Needed: the part of a servo motor that holds the rear bearing and carries the encoder. Distances are behind its joint with the housing ring; minus is forward. Places (x, y) and angles are about the shaft's axis, seen from the front.

- Ring: bore 51.4 mm; body 60 mm across, four 38 mm lobes. Anaerobic sealant closes the joint.
- Bearing: 28 × 8 mm, from −6.5 to 1.5 mm, free to slide, with a spring washer in 1 mm behind it. Load 172 N across, 95 N along. Resin ends at −2.6 mm, and leaves a 34 mm well round it.
- An 11 to 12 mm shaft passes through.
- Encoder carrier: 48.57 mm pilot, seated at 4.8 mm; two M2 screws at 21.6 mm radius, 60° and 240°.
- Cover: 51 mm bore, mouth at 6.5 mm, on a 1 mm gasket to be squeezed 20%; M3 screws at (−15.3, 26) and quarter turns.
- M3 tie screws at (16, 26.5) and quarter turns; washer and head 3.45 mm high, to end below the gasket.
- A 2 mm spring pin at (−11, −27), reaching 3 mm in, earths it.
- Splashed; 60,000 a year.

Bearing, carrier and cover all have to be centred from one piece with many pockets, so it is die-cast in A380 and turned only on its fits and seats. Paint keeps off the turned faces, the pin's hole and the tie screws' seats, which must conduct.

In front, a 51.37 mm spigot enters the ring. The bearing's boss is 33 mm across, inside the resin's well. Its seat is 28.01 mm and 9 mm deep: 8 for the bearing and 1 for the washer. A 13 mm hole passes the shaft.

Behind, the gasket's face lies at 5.7 mm and a ledge at 6.5 mm stops the cover, so the gasket closes from 1 to 0.8 mm whatever the screws' torque. A 50.7 mm pilot centres the cover, and a 48.6 mm recess the carrier.

The tie screws sit in notches at 2.0 mm, so their heads end at 5.45 mm, under the gasket. Curved pockets round the boss keep the walls even; the ribs between them take the carrier's screws.

The part in CadQuery (millimetres):

```python
"""Rear bracket.

z runs forward along the shaft's axis. The joint with the ring is at z = -51.5, so a distance d behind it is z = -51.5 - d.
"""

from math import cos, degrees, radians, sin, tan
import cadquery as cq

SIDE, LOBE, RELIEF_R, EDGE_R = 60, 38, 6, 1
Z_REAR = -51.5
Z_GASKET = -57.2
Z_COVER = -58
DRAFT, CORE_DRAFT, STOCK, CAST_R = 1, 3, 0.5, 0.8  # degrees outside and on die cores; machining stock; inside corners of castings
LEAD, SPIGOT_PLAY = 0.3, 0.03  # lead-in chamfers; off the diameter of each spigot
CLEAR = {1.6: 1.9, 2: 2.4, 3: 3.4}
TIE_AT = (16, 26.5)
Z_TIE_SEAT = -53.5
TIE_NOTCH_R = 3.3
EARTH_PIN_AT, EARTH_PIN, EARTH_PIN_DEPTH = (-11, -27), (2, 16), 4  # ISO 8752: clocks ring and rear bracket, and earths the bracket
COVER_SCREW_AT = (-15.3, 26)
REAR_BEARING = (12, 28, 8, 17.1)
H7 = 0.01
Z_REAR_BEARING, WASHER_GAP, REAR_BOSS_D, REAR_HOLE_D = -45, 1, 34, 13
Z_REAR_SEAT = Z_REAR_BEARING - REAR_BEARING[2] - WASHER_GAP
RING_BORE, REAR_SPIGOT_H = 51.4, 1.9
SEAT_D, Z_SEAT = 48.6, -56.3
COVER_PILOT_D, COVER_STOP_D, Z_COVER_PILOT = 50.7, 52.2, -59
REAR_CORED_AT, REAR_CORED_D, Z_REAR_CORED = (24.9, 9.5), 3.6, -54
CARRIER_SCREW_R = 21.6
CARRIER_SCREW_ANGLES = (60, 240)


def polar(radius, angle):
    return radius * cos(radians(angle)), radius * sin(radians(angle))


def pinwheel(point):
    """The same place on each of the four lobes."""
    x, y = point
    return [(x, y), (-y, x), (-x, -y), (y, -x)]


def level(z):
    return cq.Workplane("XY", origin=(0, 0, z))


TIE_SPOTS, COVER_SPOTS = pinwheel(TIE_AT), pinwheel(COVER_SCREW_AT)
CARRIER_SPOTS = [polar(CARRIER_SCREW_R, a) for a in CARRIER_SCREW_ANGLES]


def lobed(inset=0.0, edge=EDGE_R):
    """The body's section: four lobes with relieved corners."""
    reach = LOBE / 2 + 1
    return (
        cq.Sketch()
        .rect(SIDE - 2 * inset, LOBE - 2 * inset)
        .rect(LOBE - 2 * inset, SIDE - 2 * inset)
        .clean()
        .vertices("<X or >X or <Y or >Y")
        .fillet(edge - inset)
        .reset()
        .vertices(cq.selectors.BoxSelector((-reach, -reach, -1), (reach, reach, 1)))
        .fillet(RELIEF_R + inset)
        .reset()
    )


def turned(*points, angle=360, axis=0):
    """A solid turned about an upright axis, from (x, z) corners."""
    return cq.Workplane("XZ").polyline(points).close().revolve(angle, (axis, 0), (axis, 1))


REAR_FRONT = [((RING_BORE - SPIGOT_PLAY) / 2, Z_REAR), ((RING_BORE - SPIGOT_PLAY) / 2, Z_REAR + REAR_SPIGOT_H - LEAD),
              ((RING_BORE - SPIGOT_PLAY) / 2 - LEAD, Z_REAR + REAR_SPIGOT_H), (REAR_BOSS_D / 2 - 0.5, Z_REAR + REAR_SPIGOT_H), (REAR_BOSS_D / 2 - 0.5, Z_REAR_BEARING)]
REAR_BORE = [((REAR_BEARING[1] + H7) / 2 + LEAD, Z_REAR_BEARING), ((REAR_BEARING[1] + H7) / 2, Z_REAR_BEARING - LEAD), ((REAR_BEARING[1] + H7) / 2, Z_REAR_SEAT),
             (REAR_HOLE_D / 2, Z_REAR_SEAT), (REAR_HOLE_D / 2, Z_SEAT)]
REAR_BACK = [(COVER_STOP_D / 2, Z_GASKET), (COVER_STOP_D / 2, Z_COVER), (COVER_PILOT_D / 2, Z_COVER),
             (COVER_PILOT_D / 2, Z_COVER_PILOT + LEAD), (COVER_PILOT_D / 2 - LEAD, Z_COVER_PILOT)]
REAR_SEAT = [(SEAT_D / 2 + LEAD, Z_COVER_PILOT), (SEAT_D / 2, Z_COVER_PILOT + LEAD), (SEAT_D / 2, Z_SEAT)]

# The draft starts at the cast front face, STOCK ahead of the joint
bracket = level(Z_REAR).placeSketch(lobed(STOCK * tan(radians(DRAFT)))).extrude(Z_GASKET - Z_REAR, taper=DRAFT)
bracket = bracket.union(turned(*reversed(REAR_FRONT), *REAR_BACK, (0, Z_COVER_PILOT), (0, Z_REAR_BEARING)))
bracket = bracket.cut(turned(*REAR_BORE, *reversed(REAR_SEAT), (0, Z_COVER_PILOT), (0, Z_REAR_BEARING)))

# Pockets round the bearing's boss; the carrier's screws go into two of the ribs
nose = Z_REAR + REAR_SPIGOT_H + STOCK
radius, width, rib = 20.4, 6, 4.5
gap = degrees((rib + width) / 2 / radius)
span = 90 - 2 * gap
top = width / 2
floor = top - (nose - Z_REAR_SEAT) * tan(radians(CORE_DRAFT + 1))
bend = turned((radius - top, nose), (radius + top, nose), (radius + floor, Z_REAR_SEAT), (radius - floor, Z_REAR_SEAT), angle=span)
end = turned((radius, nose), (radius + top, nose), (radius + floor, Z_REAR_SEAT), (radius, Z_REAR_SEAT), angle=180, axis=radius)
pocket = (
    bend.union(end.rotate((radius, 0, 0), (radius, 0, 1), 180))
    .union(end.rotate((0, 0, 0), (0, 0, 1), span))
    .faces("<Z")
    .edges()
    .fillet(CAST_R)
)
for angle in (60, 150, 240, 330):
    bracket = bracket.cut(pocket.rotate((0, 0, 0), (0, 0, 1), angle + gap))

# A notch that takes one corner off each lobe
back = Z_GASKET - STOCK
reach = 12 + 2 * TIE_NOTCH_R
notch = (
    cq.Workplane("XY", origin=(TIE_AT[0] - TIE_NOTCH_R + reach / 2, TIE_AT[1] - TIE_NOTCH_R + reach / 2, back))
    .placeSketch(cq.Sketch().rect(reach, reach).vertices().fillet(TIE_NOTCH_R).reset())
    .extrude(Z_TIE_SEAT - back, taper=CORE_DRAFT)
)
for angle in (0, 90, 180, 270):
    bracket = bracket.cut(notch.rotate((0, 0, 0), (0, 0, 1), angle))

# A blind cored hole beside each cover screw
crest = Z_COVER_PILOT - STOCK
bracket = bracket.cut(
    level(crest).pushPoints(pinwheel(REAR_CORED_AT)).circle(REAR_CORED_D / 2).extrude(Z_REAR_CORED - crest, taper=CORE_DRAFT)
)

for spots, diameter in ((TIE_SPOTS, CLEAR[3]), (COVER_SPOTS, 3), (CARRIER_SPOTS, 2)):
    bracket = bracket.cut(level(0).pushPoints(spots).circle(diameter / 2).extrude(-SIDE))
bracket = bracket.cut(level(Z_REAR).pushPoints([EARTH_PIN_AT]).circle(EARTH_PIN[0] / 2).extrude(-EARTH_PIN_DEPTH))

result = bracket
```
